A robot's tool sleeve turns in a thin crossed-roller bearing, and something must hold the inner ring on the sleeve from below. Take the inner ring's lower face as z = 0.

The ring has a 30 mm bore, and its face ends at about Ø34. The sleeve goes on below it at Ø18 down to z = -7.5, with a Ø20.4 root. Around that root it has a face at z = +1, out to Ø30, that can be tapped. A slot in the Ø18 part, from z = -6 to 0, holds a loose key that must not fall out. A Ø15 nut passes down the middle and out below.

The fixed frame surrounds the ring with a Ø38 lip from z = -1 to 0. Dust should be kept from that gap without rubbing.

The ring needs about 3 kN of clamping. The part is seen from below and wiped clean. Quantity: 400 a year.

Everything here is round about one axis, so the part is turned, then drilled and counterbored. Stainless 303 cuts well and stays bright under wiping.

A land out to Ø32.9 presses on the inner ring only. The middle of the flange stops 0.2 mm short of the sleeve's face, so the screws load the bearing and not the sleeve. Six M2 screws on Ø26.2 share 3 kN at 500 N each, or 500 / 2.07 = 240 MPa. Their ultra-low heads sit in seats 0.5 mm deep, with 1.3 mm of flange beneath.

The flange's rim is Ø37.4. It runs 0.3 mm inside the frame's lip, as a gap seal without friction. The rim is 0.7 mm high, and a 0.3 mm chamfer on each edge, as elsewhere on the part, would leave only 0.1 mm at full diameter. So both edges are broken by just 0.1 mm, which leaves 0.5 mm. The frame's designer is asked to break the lip's lower edge by no more than 0.1 mm too, as a 0.3 mm chamfer there would cut the seal to 0.3 mm.

Below, a Ø21.5 boss encloses the sleeve with a 1.75 mm wall and shuts in the key. Its end closes to Ø15.4 round the nut, and a 1.5 mm chamfer finishes the visible edge.

The part in CadQuery (millimetres):

```python
"""Bearing clamp. The bright boss under the frame; its flange holds the tool bearing on the sleeve. The inner ring's lower face, z = 0 in the brief, lies at z = 6 here."""

import cadquery as cq

LEAD_IN = 0.3  # chamfer on bores, spigots and shaft ends
CLEAR = {2: 2.4, 2.5: 2.9, 3: 3.4, 4: 4.5, 5: 5.5}

COVER_Z = 5
TOOL_BEARING_BORE = 30
TOOL_BEARING_Z = 6
TOOL_LIP = 38
SLEEVE_D, SLEEVE_ROOT, BOWL_Z = 18, 20.4, 7
SPLINE_NUT_D = 15
CLAMP_D, CLAMP_Z, CLAMP_CHAMFER, CLAMP_FLANGE, LABYRINTH = 21.5, -3, 1.5, 33.5, 0.3  # the flange's rim is a gap seal under the bearing
LOW_HEAD_H = 0.5
RIM_EDGE = 0.1  # chamfer on the flange's rim: a full lead-in on both edges would leave the gap seal only 0.1 long

boss_r = CLAMP_D / 2
rim_r, rim_top = TOOL_LIP / 2 - LABYRINTH, TOOL_BEARING_Z - LABYRINTH
flange_r = CLAMP_FLANGE / 2
spigot_r, top = (TOOL_BEARING_BORE - 0.1) / 2, BOWL_Z - 0.2

nut_r, nut_top = (SPLINE_NUT_D + 0.4) / 2, CLAMP_Z + CLAMP_CHAMFER - 0.3
sleeve_r, sleeve_top = SLEEVE_D / 2, TOOL_BEARING_Z - 0.2
root_r = (SLEEVE_ROOT + 0.4) / 2

# (radius, z), up the outside and down the bore
outside = [
    (boss_r - CLAMP_CHAMFER, CLAMP_Z),
    (boss_r, CLAMP_Z + CLAMP_CHAMFER),
    (boss_r, COVER_Z),
    (rim_r - RIM_EDGE, COVER_Z),
    (rim_r, COVER_Z + RIM_EDGE),
    (rim_r, rim_top - RIM_EDGE),
    (rim_r - RIM_EDGE, rim_top),
    (flange_r, rim_top),
    (flange_r - LEAD_IN, TOOL_BEARING_Z),
    (spigot_r, TOOL_BEARING_Z),
    (spigot_r, top - LEAD_IN),
    (spigot_r - LEAD_IN, top),
]
inside = [
    (root_r + LEAD_IN, top),
    (root_r, top - LEAD_IN),
    (root_r, sleeve_top),
    (sleeve_r + LEAD_IN, sleeve_top),
    (sleeve_r, sleeve_top - LEAD_IN),
    (sleeve_r, nut_top),
    (nut_r + LEAD_IN, nut_top),
    (nut_r, nut_top - LEAD_IN),
    (nut_r, CLAMP_Z + LEAD_IN),
    (nut_r + LEAD_IN, CLAMP_Z),
]

body = cq.Workplane("XZ").polyline(outside + inside).close().revolve(360, (0, 0, 0), (0, 1, 0))

# clamp bolts, their heads sunk into the flange from below
bolts = cq.Workplane("XY", origin=(0, 0, COVER_Z)).polarArray(26.2 / 2, 30, 360, 6)
holes = bolts.circle(CLEAR[2] / 2).extrude(BOWL_Z - COVER_Z)
sinks = bolts.circle(4.2 / 2).extrude(LOW_HEAD_H)

result = body.cut(holes).cut(sinks)
```
